Background: a flexible link between a servomotor's shaft and its encoder, which has its own bearings. The encoder comes off for service, so the link must also plug together blind.

- Motor side: two steel pins of 3 mm at x = ±9, standing 5 mm out of lugs whose tops are z = 0.
- Encoder side: two pointed 3 mm pins at y = ±9, tips 1 mm across, passing through to z = -1.1.
- The shafts may be 0.1 mm out of line, and the pins up to 1.6 mm aside when they first meet the link.
- No play in angle, and nothing that slides and wears.
- Torque under 0.05 N m; 3000 rpm; up to about 100 °C.
- Room: 45 mm across; screw heads begin at z = 6.
- 20,000 a year.

Sliding couplings wear and gain play, so this one bends instead. It is a disc 38 mm across and 4 mm thick, with four eyes, each at the end of a blade that runs tangentially. A blade is stiff along its length, which carries torque, and soft radially, which takes the offset. At 1.2 mm thick and about 10 mm free length, 0.1 mm of offset stresses it, in PEEK, by 3 × 4000 × 1.2 × 0.1 / 10² = 14 MPa. This stress reverses with every turn, 50 times a second at 3000 rpm.

PEEK keeps most of its stiffness at 100 °C and stands well over twice this stress in fatigue, and the disc moulds in one shot. PPSU, at 2400 MPa, would see only 9 MPa, but unfilled it is weak in fatigue, and 5600 hours bring a thousand million turns.

The eyes are 2.92 mm on 3 mm pins, so there is no play. A 1 mm slit lets each open without overstraining. Even an eye at its widest, 2.965 mm, still grips when hot.

Funnels 4.3 mm wide face the encoder. With a 1 mm tip they catch a pin (4.3 − 1) / 2 = 1.65 mm aside. Each eye has a collar 0.5 mm high on the motor side; two of them rest on the lugs and hold the blades clear.

All four eyes grip alike, so by friction alone the link could come away on the encoder's pins. It wouldn't go back blind: on the motor side its mouths are 3.92 mm wide, and catch a pin with a 2.4 mm end only (3.92 − 2.4) / 2 = 0.76 mm aside, not 1.6 mm. So the link is fixed to the motor's pins. Once it is pushed home on them, degreased, their two funnels are filled level with a stiff epoxy paste good for 120 °C, clear of the blades.

These pins pass right through the link, so each filling sets as a collar on steel, and holds the link down even if it sticks poorly to PEEK. It has π × 3 × 1.2 = 11 mm² of pin to hold on to; at a cautious 5 MPa, two hold 2 × 11 × 5 = 110 N. At 0.7% strain an eye's lip presses on its pin with about 0.007 × 4000 × 4.5 × 1.24² / 6 / 2.08 = 16 N. With four such forces in each eye and a friction of 0.3, the encoder's two pins draw out at about 2 × 4 × 16 × 0.3 = 38 N, or 60 N from the tightest eyes.

The epoxy must set before the shaft turns, or it is flung out through the slits. A link that has to be replaced is cut off its pins.

CAD program (CadQuery, mm):

```python
"""Coupling cross. z points to the encoder; z = 0 is the disc's face on the motor side, 0.5 above the lugs' tops. A disc with four eyes, each at the end of a blade that is stiff round the axis and soft across it. A slit lets the eye bend open over its pin, by 0.7% strain."""

from math import cos, hypot, radians, sin, sqrt, tan
import cadquery as cq

CORE_DRAFT = 3
LEAD_IN = 0.5
DRIVE_PCD = 18
CROSS_D, CROSS_L, CROSS_BORE, CROSS_COLLAR, BLADE_T, BLADE_L, BLADE_GAP = 38, 4, 8, 0.5, 1.2, 13.5, 1.2
EYE_D, EYE_BORE, EYE_SLIT, FUNNEL_D, FUNNEL_L = 5.4, 2.92, 1, 4.3, 1.2


def polar(r, angle):
    return (r * cos(radians(angle)), r * sin(radians(angle)))


def circle_of(pcd, angles):
    return [polar(pcd / 2, a) for a in angles]


HUB_PIN_XY = circle_of(DRIVE_PCD, (0, 180))
ENCODER_PIN_XY = circle_of(DRIVE_PCD, (90, 270))


def turned(points):
    """A solid of revolution through (r, z)."""
    return cq.Workplane("XZ").polyline(points).close().revolve(360, (0, 0), (0, 1))


def rounded(wall, radius, fillet):
    """The ends of a fillet between a circle round the eye and a wall along the blade: on the circle, on the wall."""
    x = wall + fillet
    y = sqrt((radius + fillet) ** 2 - x**2)
    k = radius / hypot(x, y)
    return (x * k, y * k), (wall, y)


r, middle, bore = DRIVE_PCD / 2, CROSS_L / 2, EYE_BORE / 2
eye_r, ring_r = EYE_D / 2, EYE_D / 2 + BLADE_GAP
inner, outer, slot_end = BLADE_T / 2, BLADE_T / 2 + BLADE_GAP, BLADE_L - BLADE_GAP / 2
on_eye, on_blade = rounded(inner, eye_r, 0.5)
on_ring, on_slot = rounded(outer, ring_r, 0.5)
window = (
    cq.Workplane("XY", origin=(r, 0, middle))
    .moveTo(*on_eye)
    .threePointArc((0, -eye_r), (-on_eye[0], on_eye[1]))
    .tangentArcPoint((-on_blade[0], on_blade[1]), relative=False)
    .lineTo(-inner, slot_end)
    .threePointArc((-(inner + outer) / 2, BLADE_L), (-outer, slot_end))
    .lineTo(-on_slot[0], on_slot[1])
    .tangentArcPoint((-on_ring[0], on_ring[1]), relative=False)
    .threePointArc((0, -ring_r), on_ring)
    .tangentArcPoint(on_slot, relative=False)
    .lineTo(outer, slot_end)
    .threePointArc(((inner + outer) / 2, BLADE_L), (inner, slot_end))
    .lineTo(*on_blade)
    .tangentArcPoint(on_eye, relative=False)
    .close()
    .extrude(middle, both=True, taper=-0.6)
)

cross = turned([(CROSS_BORE / 2 + 0.05, 0), (CROSS_D / 2 - 0.05, 0), (CROSS_D / 2, middle), (CROSS_D / 2 - 0.05, CROSS_L), (CROSS_BORE / 2 + 0.05, CROSS_L), (CROSS_BORE / 2, middle)])
for angle in (0, 90, 180, 270):
    cross = cross.cut(window.rotate((0, 0, 0), (0, 0, 1), angle))

eyes = HUB_PIN_XY + ENCODER_PIN_XY  # all alike; epoxy in the funnels round the motor's pins keeps the link there
collar_r = (EYE_D - 0.2) / 2
collar = turned([(0, 0), (collar_r, 0), (collar_r - CROSS_COLLAR * tan(radians(CORE_DRAFT)), -CROSS_COLLAR), (0, -CROSS_COLLAR)])
eye_hole = turned([(0, -CROSS_COLLAR), (bore + LEAD_IN, -CROSS_COLLAR), (bore + 0.02, 0.3), (bore, middle), (bore + 0.01, CROSS_L - FUNNEL_L), (FUNNEL_D / 2, CROSS_L), (0, CROSS_L)])
for x, y in eyes:
    cross = cross.union(collar.translate((x, y, 0))).cut(eye_hole.translate((x, y, 0)))

slits = (
    cq.Workplane("XY", origin=(0, 0, middle))
    .polarArray(r + EYE_D / 4 + 0.3, 0, 360, 4)
    .rect(EYE_D / 2, EYE_SLIT)
    .extrude(middle + CROSS_COLLAR, both=True, taper=-0.6)
)

result = cross.cut(slits)
```
